A toothed belt on an actuator's screw needs a guide at the front edge of its pulley. Datum: the rear face of a locknut on the same shaft, measured backwards.
- The locknut is 22 mm across. A fixed plate ends 1 mm in front of the datum.
- Shaft: 10 mm.
- The pulley, 33.8 mm across, follows straight after this piece. The belt's edge runs 2.2 mm behind the datum, and its back lies on a 36.8 mm circle.
- An end screw clamps locknut, this piece and pulley together, so it must seat flat on both.
- The belt may touch it lightly at up to 3,000 rpm and must not be cut.
- Largest diameter: 44 mm.
- Yearly need: 250.

It is a thin disc that has to be flat where it is clamped and smooth where the belt rubs. Free-cutting steel, turned and parted from bar, gives both without a press tool.

At 39 mm across it stands 1.1 mm beyond the belt's back, so the belt can't climb over. It is 1.2 mm thick, which leaves 1 mm between its face and the belt's normal path. From the pulley's 33.8 mm diameter outwards, the face falls away by 0.4 mm. A wandering belt therefore meets a slope and not a sharp rim. The 10.1 mm bore slides over the shaft, and the finish is blackened.

CAD program (FreeCAD, mm):

```python
"""Pulley flange. Its flared face, at the top, guides the belt"""

import FreeCAD as App
import Part
from FreeCAD import Vector

PULLEY_D = 33.8
PULLEY_FLANGE_D, PULLEY_FLANGE_T, PULLEY_FLANGE_BORE, FLARE = 39, 1.2, 10.1, 0.4  # the rim falls away from the belt


def half_section(*outline):
    """The half section of a round piece, from (diameter, z) corners."""
    points = [Vector(d / 2, 0, z) for d, z in outline]
    return Part.Face(Part.makePolygon(points + points[:1]))


flange = half_section((PULLEY_FLANGE_BORE, 0), (PULLEY_FLANGE_D, 0), (PULLEY_FLANGE_D, PULLEY_FLANGE_T - FLARE),
                      (PULLEY_D, PULLEY_FLANGE_T), (PULLEY_FLANGE_BORE, PULLEY_FLANGE_T)).revolve(
                          Vector(0, 0, 0), Vector(0, 0, 1), 360)

result = flange
Part.show(result)
```
